Screwed into the side of a condenser's aluminium sleeve, this piece is the axle of a tipping lens head and must centre it without play. Distances are outward from the flat seat on the sleeve, behind which the wall has an M3 thread 4.3 mm deep with a lens cell just beyond. Washers and disc springs with bores from 4 mm fill the first 1.4 mm and push the head's knob outward with 37 N; the knob has a 60° conical seat that opens from 4.1 to 6 mm, with its mouth at 5.7 mm, and then a 6 mm bore to its end at 16.2 mm. The worst shove puts 50 N on the knob at 15 mm and 66 N at 2.7 mm, both the same way. Yearly quantity: 2,000.

Bending at the thread decides the material. At the far end of the relief, 1 mm behind the seat, the moment is 50 × 16 + 66 × 3.7 ≈ 1,040 N mm. On a 2.3 mm neck that is about 870 MPa, so I turn the screw from aged 17-4PH, which yields above 1,000 MPa, and passivate it.

The shoulder is 3.96 mm and guides washers and springs. A 60° cone then widens it to 5.96 mm, and the springs hold the knob against that cone, which takes out the play. The head continues at 5.96 mm inside the knob's bore and steadies it, ending 0.1 mm short of the knob's face. A slot there, 1 mm wide, takes a screwdriver with the knob in place.

Shoulder, cone and head are turned in one chucking. The neck lets the shoulder seat flat. The M3 end is 4.1 mm long, just short of the lens cell.

CAD program (build123d, mm):

```python
"""Pivot screw."""

from math import radians, tan
from build123d import *

EDGE = 0.3  # broken edges and lead-ins
END_PLAY = 0.1
PIVOT_SEAT = 17.8
KNOB_END = 34
KNOB_BORE = 6
SEAT_X = 23.5
SEAT_ANGLE = 60
PIVOT_D, PIVOT_PLAY, PIVOT_THREAD_L, PIVOT_NECK_D, PIVOT_NECK_W = 4, 0.04, 4.1, 2.3, 1  # M3, from aged bar
DRIVER_W, DRIVER_DEPTH = 1, 0.7


def seat_x(d):
    """How far from the optical axis the pivot's cone has the diameter d."""
    return SEAT_X - (KNOB_BORE - d) / 2 / tan(radians(SEAT_ANGLE / 2))


def rims(part, *places):
    """The round edges about the z axis at each (diameter, height)."""
    return [e for e in part.edges().filter_by(GeomType.CIRCLE) for d, z in places
            if abs(2 * e.radius - d) + (e.arc_center - Vector(0, 0, z)).length < 0.001]


PIVOT_L = KNOB_END - END_PLAY - PIVOT_SEAT
DOWN = (Align.CENTER, Align.CENTER, Align.MAX)

shoulder, head = PIVOT_D - PIVOT_PLAY, KNOB_BORE - PIVOT_PLAY
with BuildPart() as screw:
    with BuildSketch(Plane.XZ):
        Polygon((0, 0), (shoulder / 2, 0), (shoulder / 2, seat_x(shoulder) - PIVOT_SEAT), (head / 2, seat_x(head) - PIVOT_SEAT),
                (head / 2, PIVOT_L), (0, PIVOT_L), align=None)
    revolve(axis=Axis.Z)
    Cylinder(PIVOT_NECK_D / 2, PIVOT_NECK_W, align=DOWN)
    with Locations((0, 0, -PIVOT_NECK_W)):
        Cylinder(3 / 2, PIVOT_THREAD_L - PIVOT_NECK_W, align=DOWN)
    chamfer(rims(screw, (3, -PIVOT_THREAD_L), (head, PIVOT_L)), EDGE)
    with Locations((0, 0, PIVOT_L)):
        Box(2 * head, DRIVER_W, DRIVER_DEPTH, align=DOWN, mode=Mode.SUBTRACT)

result = screw.part
```
